- Job: keep water that runs down inside a prosthetic shin out of the tube below, which holds a circuit board.
- The tube is aluminium, 34 mm outside and 29 mm inside, standing upright with its open end up. The outer edge of that end has a 0.5 mm chamfer.
- One cable of 1.9 mm diameter leaves through the middle: four silicone-insulated wires twisted together, with no jacket. It already carries a plug too big for a hole of that size.
- Spare cable lies in a turn on top.
- Pressed in and pulled out by hand whenever the tube is removed.
- Splashes and mud, no standing pressure.
- Yearly need: 2,000.

The cable can't be threaded through because of its plug, so the cap has to open sideways. That calls for something soft, and I mould it in silicone.

A 0.3 mm slit runs from the 1.9 mm centre hole to the rim. The cable is pushed in through it. The plug part of the cap is 29.7 mm across in a 29 mm bore. Squeezing it by 0.35 mm all round takes about 2.2 mm off its circumference, far more than the slit's width, so the tube itself presses the slit shut.

The hole alone doesn't seal the cable. Four round wires fill only about two thirds of the 1.9 mm circle round them, and water that runs down the spare turn would creep through the gaps to the circuit board. So I've asked the cable's designer for a filling: neutral-cure silicone, worked in between the wires over 10 mm where they pass the cap, wiped off round at 1.9 mm and cured before the cap is fitted. The hole is 3 mm long, which leaves 3.5 mm to spare either way when the cap is put back by hand. The filling stays on the cable when the cap comes off.

The skirt goes 6 mm deep and is 3 mm thick, hollow inside so that it yields to a thumb. Its lower edge tapers by 0.8 mm to start easily. A flange 32.4 mm across rests on the tube's end and stops the cap from going too deep. It stays inside the tube's outer edge.

The part in build123d (millimetres):

```python
"""Tube cap. It keeps the water that runs down the frame out of the sensor tube. The lead is pushed into its hole through a slit, which the tube squeezes shut.
The lead's wires must be filled with silicone where they pass the cap, so that no water creeps between them."""

import math
from build123d import *

TUBE_D = 34
TUBE_WALL = 2.5
TUBE_CAP = (6, 1.5)
GROMMET_SLIT, GROMMET_SQUEEZE = 0.3, 0.35
LEAD_D = {"J2": 1.7, "J3": 2.1, "J4": 1.9, "J5": 2.2, "J6": 2.1}


def outline(corners, grow=0):
    """A face of lines and arcs through corners (u, v, radius), grown by so much all round."""
    points = [Vector(*c[:2]) for c in corners]
    sense = math.copysign(1, sum(a.cross(b).Z for a, b in zip(points, points[1:] + points[:1])))
    bends = []
    for k, corner in enumerate(corners):
        a, b = (points[k] - points[k - 1]).normalized(), (points[(k + 1) % len(points)] - points[k]).normalized()
        turn = math.atan2(a.cross(b).Z, a.dot(b))
        tip = points[k] + Vector(a.Y + b.Y, -a.X - b.X) * (sense * grow / (1 + a.dot(b)))
        radius = max(corner[2] + grow * sense * math.copysign(1, turn), 0.3) if len(corner) > 2 else 0
        back = radius * abs(math.tan(turn / 2))
        bends.append((tip - a * back, tip + (b - a).normalized() * (radius / math.cos(turn / 2) - radius), tip + b * back) if radius else (tip,))
    edges = []
    for bend, following in zip(bends, bends[1:] + bends[:1]):
        if len(bend) == 3:
            edges.append(Edge.make_three_point_arc(*bend))
        if (following[0] - bend[-1]).length > 1e-6:
            edges.append(Edge.make_line(bend[-1], following[0]))
    return Face(Wire(edges))


def half_section(corners):
    """The section (radius, height) of a piece that is round about Z."""
    return Plane.XZ * outline(corners)


(deep, wall), r = TUBE_CAP, TUBE_D / 2 - TUBE_WALL + GROMMET_SQUEEZE
with BuildPart() as cap:
    revolve(half_section([(LEAD_D["J4"] / 2, -wall), (r - 2 * wall, -wall), (r - 2 * wall, -deep), (r - 0.8, -deep), (r, 1.5 - deep), (r, 0), (TUBE_D / 2 - 0.8, 0), (TUBE_D / 2 - 0.8, wall, 1),
                          (LEAD_D["J4"] / 2, wall)]))
    Box(TUBE_D / 2, GROMMET_SLIT, 2 * deep, align=(Align.MIN, Align.CENTER, Align.CENTER), mode=Mode.SUBTRACT)

result = cap.part
```
